At the front of a small crawler, this part guides the rubber track round and keeps it in line.

- Its axle stands 257 mm above ground. The track is 53 mm thick from the ground to its inner face.
- The track's middle has holes 36 mm wide between forged steel cores, 106 mm apart. Guide horns stand either side, 38 mm apart at the foot and 46 mm at the tips, and rise 28 mm from the inner face.
- Yoke arms: inner faces 162 mm apart. At each arm a fixed collar and a floating face seal take up 22 mm before the hub begins.
- Bushes, two: 41 mm outside, 30 mm long, flange 47 × 3 mm.
- Thrust sleeves, two: 43 mm outside, 22 mm long. Each stands between a collar, 10 mm thick, and a bush's flange, with 0.2 mm of play.
- Seal seat: a 10° ramp, 61.6 mm at the mouth, 9 mm long.
- Loads: 47 kN from the track, 29 kN from the ground, 11 kN sideways in a skid.
- Runs in mud. 300 a year.

The axle's height less the track's thickness gives a tread radius of 204 mm. At 300 a year, a wheel of this shape is best sand cast, and I choose 42CrMo4 because its tread runs on steel cores and can be hardened.

A central rib does the guiding. It is 27 mm wide at the tread, which leaves 5.5 mm to each horn's foot. Being narrower than the holes, it runs on the steel cores between them. Flanks 56 mm wide lie 2 mm below the horns' tips.

The web is 10 mm thick and grows to 22 mm at the hub, where a skid bends it most. Six 60 mm holes lighten it. Six holes of 8 mm between them hold the casting for machining.

The hub is 118 mm long, which is 162 less 22 at each end, and 76 mm across. It is bored 40.97 mm for a press fit on the bushes, with the seal's ramp turned into each mouth. Hub and web have draft and 10 mm fillets for casting. The bore, seats, hub ends and tread are machined.

The model, in FreeCAD:

```python
"""Idler wheel. The origin is in its middle, on the axle's line; z runs along the axle, not up from the ground."""

import math
import FreeCAD as App
import Part
from FreeCAD import Vector

INSIDE = -22
HORN_TIP = -50
IDLER_CORD_R = 226
THIN = 7.94
BEAM_W = 220
BEAM_INSIDE = BEAM_W - 2 * THIN
WEB_HOLE_D = 8
BUSH_D = 41
BUSH_FLANGE_T = 3
BUSH_FIT = 0.03
SLEEVE_L = 22
END_FLOAT = 0.2
SEAL_L = 21
RAMP_D = 61.6
RAMP_END_D = 58.6
RAMP_L = 9
COLLAR_T = 10
WHEEL_HUB_D = 76
HUB_INSET = COLLAR_T + SEAL_L - RAMP_L  # from a collar's back to the hub's end
RECESS_L = COLLAR_T + SLEEVE_L + END_FLOAT + BUSH_FLANGE_T - HUB_INSET
IDLER_R, RIB_W, TREAD_W, FLANK_R, FLANK_W, FLANK_T = IDLER_CORD_R + INSIDE, 32, 27, IDLER_CORD_R + HORN_TIP - 2, 56, 9
IDLER_WEB, IDLER_WEB_ROOT, IDLER_WEB_R, IDLER_HOLES, IDLER_HOLE_D, IDLER_HOLE_CIRCLE = 10, 22, 86, 6, 60, 238
YOKE_ARM_W = 19.05
WALL_PLAY = 2
YOKE_W = BEAM_INSIDE - 2 * WALL_PLAY
YOKE_INSIDE = YOKE_W - 2 * YOKE_ARM_W
IDLER_HUB_L = YOKE_INSIDE - 2 * HUB_INSET


def half_section(points):
    """The (r, z) outline of a round piece."""
    corners = [Vector(r, 0, z) for r, z in points]
    return Part.Face(Part.makePolygon([*corners, corners[0]]))


def rounded_section(points, radii):
    """The (r, z) outline of a round piece, with the corners in radii rounded."""
    corners = [Vector(r, 0, z) for r, z in points]
    edges = []
    starts, ends, arcs = [], [], []
    for i, corner in enumerate(corners):
        radius = radii.get(points[i])
        if radius is None:
            starts.append(corner)
            ends.append(corner)
            arcs.append(None)
            continue
        back = (corners[i - 1] - corner).normalize()
        ahead = (corners[(i + 1) % len(corners)] - corner).normalize()
        angle = back.getAngle(ahead) / 2
        start = corner + back * (radius / math.tan(angle))
        end = corner + ahead * (radius / math.tan(angle))
        middle = corner + (back + ahead).normalize() * (radius / math.sin(angle) - radius)
        starts.append(start)
        ends.append(end)
        arcs.append(Part.Arc(start, middle, end).toShape())
    for i, arc in enumerate(arcs):
        if arc is not None:
            edges.append(arc)
        edges.append(Part.LineSegment(ends[i], starts[(i + 1) % len(corners)]).toShape())
    return Part.Face(Part.Wire(edges))


def revolved(section):
    return section.revolve(Vector(0, 0, 0), Vector(0, 0, 1), 360)


def both_ends(points):
    """A half outline, completed across its second axis' zero."""
    return [*points, *((a, -b) for a, b in reversed(points))]


def polar_points(radius, count, start=0):
    angles = [math.radians(start + i * 360 / count) for i in range(count)]
    return [Vector(radius * math.cos(a), radius * math.sin(a), 0) for a in angles]


def cast_hole(d):
    """A hole through a web, drafted both ways from the parting."""
    return revolved(half_section([(0, -15), (d / 2 + 1.5, -15), (d / 2, 0), (d / 2 + 1.5, 15), (0, 15)]))


def seal_ramp(mouth):
    """The seat of a floating seal's rubber ring as (r, z), down from its mouth."""
    return [(RAMP_D / 2 + 0.5, mouth), (RAMP_D / 2, mouth - 0.5), (RAMP_END_D / 2, mouth - RAMP_L)]


def hub_bore(end):
    """Half of a wheel's bore as (r, z), from its end inward: the seal's ramp, the floor under the bush's flange, the bush's seat."""
    r, floor = (BUSH_D - BUSH_FIT) / 2, end - RECESS_L
    return [*seal_ramp(end), (RAMP_END_D / 2, floor), (r + 0.8, floor), (r, floor - 0.8)]


def idler_blank():
    """The wheel, solid in the middle; the rib runs between the guide horns."""
    hub, end, under = WHEEL_HUB_D / 2, IDLER_HUB_L / 2, FLANK_R - FLANK_T
    half = [(hub, end), (hub + (end - IDLER_WEB_ROOT / 2) / 20, IDLER_WEB_ROOT / 2), (IDLER_WEB_R, IDLER_WEB / 2), (under - 6, IDLER_WEB / 2),
            (under, FLANK_W / 2), (FLANK_R - 0.5, FLANK_W / 2), (FLANK_R, RIB_W / 2), (IDLER_R, TREAD_W / 2)]
    radii = {p: 10 for p in both_ends(half[1:4:2])}
    radii.update({p: 3 for p in both_ends(half[4:7])})
    wheel = revolved(rounded_section(both_ends([(0, end), *half]), radii))
    hole = cast_hole(IDLER_HOLE_D)
    return wheel.cut([hole.translated(p) for p in polar_points(IDLER_HOLE_CIRCLE / 2, IDLER_HOLES)])


wheel = idler_blank()
wheel = wheel.cut(revolved(half_section(both_ends([(0, IDLER_HUB_L / 2), *hub_bore(IDLER_HUB_L / 2)]))))
web_hole = Part.makeCylinder(WEB_HOLE_D / 2, 2 * IDLER_WEB, Vector(0, 0, -IDLER_WEB))
wheel = wheel.cut([web_hole.translated(p) for p in polar_points(IDLER_HOLE_CIRCLE / 2, IDLER_HOLES, 180 / IDLER_HOLES)])

result = wheel
Part.show(result)
```
